The metal fingertips of a robot gripper need a soft face that holds smooth boxes and bottles without marking them. Each fingertip is a flat 22 mm wide and 36.5 mm long, with corners rounded by 4 mm at the tip and 1 mm at the root, and two threaded holes that end flush in it; with the gripper open, the two metal faces stand 88 mm apart, and at least 75 mm must remain between the soft ones. The grip reaches 235 N on each face, worn faces are replaced by the user, and 60 are needed a year.

At 235 N over nearly 800 mm² the pressure is only 0.3 MPa, so a plain sheet of nitrile rubber will do. It also stands the oil that workshop parts bring along.

I make it 1.5 mm thick. Two of them leave 85 mm of opening, and a thicker pad would shear under a heavy item and blur where the fingertip is. The outline is that of the fingertip, so no bare metal edge touches the object and no rubber hangs over to be peeled off. It has no holes: bonded over the whole face, it covers the threads too. Laser cutting from sheet needs no die at this number, and a worn pad is pulled off and a new one bonded on.

CAD program (CadQuery, mm):

```python
"""Pad."""

import cadquery as cq

PAD_T = 1.5
TIP_W = 22
TIP_Z = (112.5, 149)

result = (
    cq.Workplane("XY")
    .box(TIP_Z[1] - TIP_Z[0], TIP_W, PAD_T, centered=(False, True, False))
    .translate((TIP_Z[0], 0, 0))
    .edges("|Z and <X")
    .fillet(1)
    .edges("|Z and >X")
    .fillet(4)
)
```
